Wanted: the wheel that takes the drive into the last shaft before the output of a sail servo. It runs greased inside a sealed case. Heights are from the shoulder that it seats on.
- Driver: hardened steel pinion, 10 teeth, module 0.4, 20°, shift +0.4, on an axis 9.8 mm away, teeth from −1.0 to 3.8 mm. The ratio is 3.9:1.
- Carrier: a hardened pinion of 10 teeth, module 0.5, shift +0.4, turned down to 5.7 mm over a length of 2.5. It enters from below and turns with the wheel.
- Torque at stall is 0.33 N m, at about 64 rpm in normal use.
- Free room: radius 8.2 mm because of the output shaft, from 0.6 mm below the shoulder to 2.6 mm above.
- 20,000 a year.

The flanks decide the material. 0.33 N m at 7.8 mm is 43 N on a face of 2.5 mm, which presses the flanks together with about 1,100 MPa. Brass starts to flow near 500. 42CrMo4 tempered to 30 HRC flows at about 1,250, so it holds with a small margin, and I can hob it in the state in which it is bought. No hardening follows, so nothing warps.

The shape is a plain disc with 39 teeth, 16.08 mm over the tips and 2.5 mm thick. That uses nearly all the height and passes the output shaft. A shift of −0.4 balances the pinion's +0.4 at standard centres.

The carrier fits in a broached, toothed hole. It grips by 0.03 mm over the tips and is free on the flanks, which carry the torque. The mouth is countersunk on the underside, where the stub comes in. The hole also centres the blank for hobbing.

CAD program (CadQuery, mm):

```python
"""Third wheel."""

import math
import cadquery as cq


class Gear:
    def __init__(self, module, teeth, shift, thinned=0.02, depth=2.25):
        self.module, self.teeth, self.shift = module, teeth, shift
        self.thinned, self.depth = thinned, depth


class Stub:
    """A pinion's end, turned down, and the hole that its wheel is broached from."""

    def __init__(self, d, pilot, length):
        self.d, self.pilot, self.length = d, pilot, length


WHEEL_3 = Gear(0.4, 39, -0.4)
PINION_3 = Gear(0.5, 10, 0.4)
PRESSURE_ANGLE = 20
PRESS, FLANK_PLAY = 0.03, 0.02  # a toothed fit is tight over its tips and free on its flanks
WHEEL_3_FACE = 2.5
STUB_3 = Stub(5.7, 4.25, WHEEL_3_FACE)
SOCKET_LEAD_IN = 0.35


def polar(radius, angle):
    return radius * math.cos(math.radians(angle)), radius * math.sin(math.radians(angle))


def tip_d(gear):
    return gear.module * (gear.teeth + 2 + 2 * gear.shift)


def root_d(gear):
    return tip_d(gear) - 2 * gear.depth * gear.module


def half_tooth(gear, radius):
    """Half the angle that a tooth takes at that radius."""
    pitch_r, pressure = gear.module * gear.teeth / 2, math.radians(PRESSURE_ANGLE)
    thickness = gear.module * (math.pi / 2 + 2 * gear.shift * math.tan(pressure)) - gear.thinned
    roll = math.acos(min(1, pitch_r * math.cos(pressure) / radius))
    return math.degrees(thickness / (2 * pitch_r) + math.tan(pressure) - pressure - math.tan(roll) + roll)


def tooth_flank(gear):
    """One flank from root to tip as (radius, angle): three points on the root's fillet, then the involute."""
    root, tip, m = root_d(gear) / 2, tip_d(gear) / 2, gear.module
    start = max(m * gear.teeth / 2 * math.cos(math.radians(PRESSURE_ANGLE)), root + 0.4 * m)
    involute = [(r, half_tooth(gear, r)) for r in (start + (tip - start) * f for f in (0, 0.1, 0.3, 0.6, 1))]
    return [(root + up * m, involute[0][1] + math.degrees(out * m / root)) for up, out in ((0, 0.3), (0.14, 0.09))] + involute


def toothed(gear):
    """A spur gear's outline, with a tooth on +x."""
    flank, step = tooth_flank(gear), 360 / gear.teeth
    (root, foot), (tip, _) = flank[0], flank[-1]
    outline = cq.Workplane("XY").moveTo(*polar(root, -foot))
    for at in (step * k for k in range(gear.teeth)):
        rising = [polar(r, at - a) for r, a in flank]
        falling = [polar(r, at + a) for r, a in reversed(flank)]
        outline = (
            outline.threePointArc(rising[1], rising[2])
            .spline(rising[3:], includeCurrent=True)
            .threePointArc(polar(tip, at), falling[0])
            .spline(falling[1:-2], includeCurrent=True)
            .threePointArc(falling[-2], falling[-1])
            .threePointArc(polar(root, at + step / 2), polar(root, at + step - foot))
        )
    return outline.close()


def socket_corners(pinion, stub):
    """The toothed hole for a pinion's stub: the flanks enter freely and clock it, then the tips grip."""
    wider = Gear(pinion.module, pinion.teeth, pinion.shift, pinion.thinned - FLANK_PLAY, pinion.depth)
    _, (_, fillet_angle), (start, _), *_ = tooth_flank(wider)
    tip = (stub.d - PRESS) / 2
    flank = [(stub.pilot / 2, fillet_angle)] + [(r, half_tooth(wider, r)) for r in (start + (tip - start) * f for f in (0, 0.3, 0.6, 1))]
    tooth = [(r, -a) for r, a in flank] + flank[::-1]
    return [polar(r, 360 * k / pinion.teeth + a) for k in range(pinion.teeth) for r, a in tooth]


def socket(pinion, stub):
    """The toothed hole of a wheel, which rises from its countersunk mouth at z = 0."""
    mouth_r = socket_mouth(stub) / 2
    hole = cq.Workplane("XY").polyline(socket_corners(pinion, stub)).close().extrude(stub.length)
    return hole.union(cq.Workplane(obj=cq.Solid.makeCone(mouth_r, 0, mouth_r)))


def socket_mouth(stub):
    return stub.pilot + 2 * SOCKET_LEAD_IN


gear = WHEEL_3
pinion = PINION_3
stub = STUB_3

wheel = toothed(gear).extrude(stub.length).cut(socket(pinion, stub))

result = wheel
```
